A seated table figure, lit from inside, needs the front half of its belly: 5,000 a year. No fastener may show from the front. Datum: belly axis at the floor; x left, y back, z up, mm.

- Back half: joint at y 0, with a lap 1.65 deep. Outline: radius 48 about z 38, y scaled 0.76, closed below by a floor that rises 3° outward from z 3.7, with corners of radius 13. Its screws (thread-forming, 2.5 × 10, as at the arms and feet) arrive from behind at (±14, -16, 13.5), through tubes that end in sockets 5.8 wide and 1 deep for this half's bosses.
- Head: 2 thick floor with a 64.4 × 49 oval hole, resting at z 69.5. Its face is fixed from behind at (±26.5, -12, 78).
- Arms: each has a channel 10.2 high, from y -6.8 to -0.3, entering square to a plane through (±50.8, -4.5, 54.8) that faces 20.5° upward, and 11 deep from it. Tab's front at (±35.2, -1.9, 49.5). 50 N down at the hand.
- Feet: fixings (±34.5, -15.5, 6.7); up to 99 N sideways.
- Electronics deck: z 34.4 to 36, edges at x ±44.

The screws that close the belly have to come from behind, so this half holds their threads and the back half their heads. It is moulded in diffusing PC, drawn front to back, with a slide from below for the foot pins.

The neck carries an oval flange over a 2.25 mm groove, which leaves the head's floor 0.25 mm of play. Two lugs, 7.5 wide and 2.4 thick, stand on the flange, and the face is drawn against them.

The arm notches are open to the joint, so the tool forms them without side cores. At 10.6 mm high they leave the arm's channel 0.2 a side, and their edges take the twist of a load on the hand.

Rails above and below the deck leave it 0.2 mm each way. The two low bosses are tied to the floor by 1.2 mm ribs. A foot pin under 99 N, on a 5 mm lever, sees about 31 MPa, half of PC's yield.

The model, in CadQuery:

```python
"""Body front."""

import math
import cadquery as cq

WALL, THIN_WALL, RIB = 2, 1.6, 1.2  # shells, inner frames, ribs
DRAFT, RIB_DRAFT = 1, 0.5
RIB_L, RIB_SETBACK = 25, 0.5  # a rib ends where it meets the wall
PLAY = 0.15
WIDE_PLAY = 0.2
LIP_H, LIP_GAP = 1.5, 0.1  # head and trunk part at their widest outline, with a lapped seam
PC_PILOT_D = 2.2
CLEAR_D = 2.8
LEAD_IN = 0.3
BOSS_D = 5.5
SPIGOT = 1
BELLY_R, BELLY_Z, BELLY_DEPTH = 48, 38, 0.76  # the back is like the front
BELLY_WALL = 2.4  # 1.8 at the front and back
SEAT_Z, SEAT_R, SEAT_SLOPE, SEAT_FLAT = 3.7, 13, 3, 1
NECK_Z, NECK_R, COVE_R = 69.5, 37, 3
THROAT_R, FLANGE_R, NECK_SLOPE, NECK_PLAY = 32, 34.5, 3, 0.25  # the oval neck that the head closes round
NECK_SCREWS, NECK_LUG_W = [(-26.5, -12, 78), (26.5, -12, 78)], 7.5  # draw the face on to two lugs of the neck
HIP_SCREWS, TIE_H = [(-14, -16, 13.5), (14, -16, 13.5)], 7
ARM_AT, ARM_SPLAY = (50.8, -4.5, 54.8), 20.5
TAB_Y, TAB_RISE, TAB_W, TAB_REACH = -1.1, 0.5, 10, 16.5  # the tab that a shoulder screw passes through
KEY_L, KEY_DEPTH = 6.5, 11  # two flanges make a channel of the tab, and key the arm against twist
FOOT_PINS = [(-34.5, -15.5), (34.5, -15.5)]
PIN_Z = 6.7
PIN_HOLE = 13
DECK_Z = 34.4
RAIL_X, RAIL_W = 40.5, 10


def tan(angle):
    return math.tan(math.radians(angle))


FRONT = cq.Vector(0, -1, 0)
UP = cq.Vector(0, 0, 1)
FLANGE_TOP = NECK_Z + 2 * WALL + NECK_PLAY


def turned(profile, at, way):
    """A round feature on the line from at along way; profile lists diameter and distance."""
    across = cq.Vector(1, 0, 0)
    points = [(0, profile[0][1]), *((d / 2, z) for d, z in profile), (0, profile[-1][1])]
    plane = cq.Plane(at, across, across.cross(way))
    return cq.Workplane(plane).polyline(points).close().revolve(360, (0, 0, 0), (0, 1, 0))


def flare(length):
    return 2 * length * tan(RIB_DRAFT)


def boss(at, way, length, d=BOSS_D):
    """A post from its tip at toward its root."""
    return turned([(d, 0), (d + flare(length), length)], at, way)


def pilot_hole(at, way, depth, d=PC_PILOT_D):
    return turned([(d + 2 * LEAD_IN, 0), (d, LEAD_IN), (d - flare(depth), depth)], at, way)


def reach(at):
    """How far the front wall of the room lies from at."""
    r = BELLY_R - BELLY_WALL
    return at.y + BELLY_DEPTH * math.sqrt(r**2 - at.x**2 - (at.z - BELLY_Z) ** 2)


def cored_pilot(at, room):
    """A pilot hole that runs down its boss to the wall of room, so that the skin doesn't sink."""
    return pilot_hole(at, FRONT, reach(at) + BOSS_D).intersect(room)


def rib(at, width, height, length):
    """A rib along y from its tip at; width lies along x."""
    return (
        cq.Workplane("XZ", origin=at)
        .rect(width, height)
        .workplane(offset=length)
        .rect(width + flare(length), height + flare(length))
        .loft(ruled=True)
    )


def section_turn(*points):
    """A half section turned about z."""
    return cq.Workplane("YZ").polyline(points).close().revolve(360, (0, 0, 0), (0, 1, 0))


def oval(body):
    """A round body flattened to the trunk's oval."""
    flat = cq.Matrix([[1, 0, 0, 0], [0, BELLY_DEPTH, 0, 0], [0, 0, 1, 0], [0, 0, 0, 1]])
    return cq.Workplane(obj=body.val().transformGeometry(flat))


def belly_profile(inset=0.0):
    z, top = SEAT_Z + inset, BELLY_Z + BELLY_R - 5
    return (
        cq.Sketch()
        .push([(0, BELLY_Z)])
        .circle(BELLY_R - inset)
        .reset()
        .polygon(
            [(0, z), (SEAT_FLAT, z), (60, z + (60 - SEAT_FLAT) * tan(SEAT_SLOPE)), (60, top), (0, top), (0, z)],
            mode="i",
        )
        .clean()
        .vertices(cq.selectors.BoxSelector((10, 0, -1), (60, BELLY_Z / 2, 1)))
        .fillet(SEAT_R - inset)
        .reset()
    )


def round_belly(inset=0.0):
    return cq.Workplane("YZ").placeSketch(belly_profile(inset)).revolve(360, (0, 0, 0), (0, 1, 0))


def trunk_room(inset):
    """The room in the trunk, up through the neck, still round."""
    r, z, top = THROAT_R - inset, NECK_Z - inset, NECK_Z + 40
    slope = tan(NECK_SLOPE)
    above = section_turn((0, z + r * slope), (r + 30, z - 30 * slope), (r + 30, top), (0, top))
    throat = section_turn((0, BELLY_Z), (r, BELLY_Z), (r, top), (0, top))
    return round_belly(inset).cut(above).union(throat)


def trunk_shell():
    slope, ridge = tan(NECK_SLOPE), THROAT_R - BELLY_WALL / 2
    top, under = FLANGE_TOP, FLANGE_TOP - WALL
    # shoulder, groove and flange, each sloped for draft
    around_neck = section_turn(
        (60, NECK_Z - (60 - THROAT_R) * slope), (60, top + 30), (0, top + 30), (0, top - (ridge - 0.3) * slope),
        (ridge - 0.3, top), (ridge + 0.3, top), (FLANGE_R, top - (FLANGE_R - ridge) * slope),
        (FLANGE_R, under + (FLANGE_R - THROAT_R) * slope), (THROAT_R, under), (THROAT_R, NECK_Z),
    )
    shell = (
        round_belly()
        .union(section_turn((0, BELLY_Z), (NECK_R, BELLY_Z), (NECK_R, top + 20), (0, top + 20)))
        .edges(cq.selectors.BoxSelector((-1, -1, BELLY_Z + 1), (1, 1, top)))
        .fillet(COVE_R)
        .cut(around_neck)
        .cut(trunk_room(BELLY_WALL))
    )
    return oval(shell)


def trunk_lap(outer, inner, height, clear):
    """A band between two insets of the seam's outline, drawn backward; it stops clear under the neck."""
    return (
        cq.Workplane("XZ")
        .placeSketch(belly_profile(outer))
        .extrude(-height)
        .cut(cq.Workplane("XZ").placeSketch(belly_profile(inner)).extrude(-height))
        .cut(cq.Workplane(origin=(0, 0, NECK_Z - clear)).box(200, 200, 100, centered=(True, True, False)))
        .mirror("YZ", union=True)
    )


def arm_plane(side):
    """The outer face of the left (1) or right (-1) arm."""
    x, y, z = ARM_AT
    return cq.Plane((side * x, y, z), (0, side, 0), (side, 0, tan(ARM_SPLAY)))


def shoulder_screw_places():
    """On the back of each arm's tab."""
    shift = cq.Vector(0, TAB_Y + THIN_WALL / 2 - ARM_AT[1], 0)
    return [arm_plane(side).toWorldCoords((0, TAB_RISE, -TAB_REACH)) + shift for side in (-1, 1)]


def arm_notch(side):
    """The way of an arm's channel through the front half, open to the seam."""
    length = KEY_L + 2 * PLAY + 2 * WALL
    return (
        cq.Workplane(arm_plane(side))
        .center(side * (TAB_Y - ARM_AT[1] + THIN_WALL / 2 + 2 * WALL - length / 2), TAB_RISE)
        .rect(length, TAB_W + 4 * PLAY)
        .extrude(-KEY_DEPTH)
    )


def neck_lug(at):
    """Stands on the neck's flange behind the boss at, on a shelf that reaches forward to the neck's wall."""
    x, y, z = at
    foot = FLANGE_TOP - WALL + 0.5
    back, front = BELLY_WALL, BELLY_WALL - NECK_LUG_W
    low, high = foot + front * tan(DRAFT), foot + back * tan(DRAFT)  # sloped for draft
    shelf = (
        cq.Workplane("YZ", origin=(x - NECK_LUG_W / 2, 0, 0))
        .polyline([(y + front, low), (y + back, high), (y + back, high + WALL), (y + front, low + WALL)])
        .close()
        .extrude(NECK_LUG_W)
        .intersect(cq.Workplane().ellipse(THROAT_R, THROAT_R * BELLY_DEPTH).extrude(100))
    )
    lug = (
        cq.Workplane("XZ", origin=at)
        .moveTo(-NECK_LUG_W / 2, foot - z)
        .lineTo(NECK_LUG_W / 2, foot - z)
        .lineTo(NECK_LUG_W / 2, 0)
        .threePointArc((0, NECK_LUG_W / 2), (-NECK_LUG_W / 2, 0))
        .close()
        .moveTo(0, 0)
        .circle(CLEAR_D / 2)
        .extrude(-BELLY_WALL)
    )
    return shelf.union(lug)


def make_body_front():
    room, mid_wall = oval(round_belly(BELLY_WALL)), oval(round_belly(BELLY_WALL / 2))
    shell = trunk_shell().intersect(cq.Workplane(origin=(0, -50, 50)).box(200, 100, 200))
    shell = shell.union(trunk_lap(BELLY_WALL / 2 + LIP_GAP, BELLY_WALL - LIP_GAP / 2, LIP_H, 5))

    # rails for the electronics deck, and pins for the feet
    lower, upper = DECK_Z - WIDE_PLAY - RIB / 2, DECK_Z + THIN_WALL + WIDE_PLAY + RIB / 2
    for side in (-1, 1):
        for z in (lower, upper):
            rail = rib((side * (RAIL_X + RAIL_W / 2), -LIP_GAP, z), RAIL_W, RIB, RIB_L)
            shell = shell.union(rail.intersect(mid_wall))
    for x, y in FOOT_PINS:
        shell = shell.union(boss((x, y, PIN_Z), UP, 16).cut(mid_wall))

    for at in NECK_SCREWS:
        shell = shell.union(neck_lug(at))
    shoulders = [at + FRONT * THIN_WALL for at in shoulder_screw_places()]
    for at in [*shoulders, *(cq.Vector(*at) for at in HIP_SCREWS)]:
        shell = shell.union(boss(at, FRONT, 30).intersect(mid_wall)).cut(cored_pilot(at, room))
    for x, y, z in HIP_SCREWS:  # ties to the floor
        tie = rib((x, y - SPIGOT - RIB_SETBACK, z - (BOSS_D + TIE_H - 1) / 2), RIB, TIE_H, RIB_L)
        shell = shell.union(tie.intersect(mid_wall))
    for x, y in FOOT_PINS:
        shell = shell.cut(pilot_hole((x, y, PIN_Z), UP, PIN_HOLE))
    return shell.cut(arm_notch(1)).cut(arm_notch(-1))


result = make_body_front()
```
